The sleeve is the outer race of a play-free ball guide in an aluminium housing on a robot wrist, which has four, or 3,200 a year. Its seat is 14 H7 and 24 mm deep, and a 14.5 mm pocket in the cover adds 3 mm above it. Inside runs an 8 mm pillar with 2 mm balls, whose rows move between 1.5 and 25.5 mm above the seat's floor; the guide carries 2.3 N m of tilting moment, up to 23 N on one ball, and the pillar's position may be a few hundredths of a millimetre off the seat's.

Single balls would dent the aluminium, so a separate race of 100Cr6 is turned, hardened through and ground inside and out.

Pillar and two balls measure 12 mm across. The bore is 11.997 mm, and those 3 micrometres of preload take the play out. Sleeves and pillars are gauged, and each pair gets balls graded to suit.

A press fit would squeeze a wall only 1 mm thick and force the sleeve onto the seat's axis. I make the outside 13.95 mm, so the sleeve can follow its pillar by 0.025 mm a side before it is bonded. At 26.5 mm long it supports the top row of balls at 25.5 mm and stays 0.5 mm clear of the cover. All four rims are chamfered 0.3 mm, which helps the cage in.

The part in CadQuery (millimetres):

```python
"""Guide sleeve."""

import cadquery as cq

LEAD_IN = 0.3  # chamfer on all four rims
PILLAR_D = 8
BALL_D = 2
BALL_PRELOAD = 0.003  # on the diameter: each pillar and sleeve is gauged, and the pair gets a cage from balls graded in steps of 0.001
SLEEVE_BORE = PILLAR_D + 2 * BALL_D - BALL_PRELOAD
SLEEVE_SEAT_D = 14  # H7
SLEEVE_D = SLEEVE_SEAT_D - 0.05  # room for the retaining compound, and for the sleeve to follow its pillar
SLEEVE_L = 26.5

result = (
    cq.Workplane("XY")
    .circle(SLEEVE_D / 2)
    .circle(SLEEVE_BORE / 2)
    .extrude(SLEEVE_L)
    .edges("%CIRCLE")
    .chamfer(LEAD_IN)
)
```
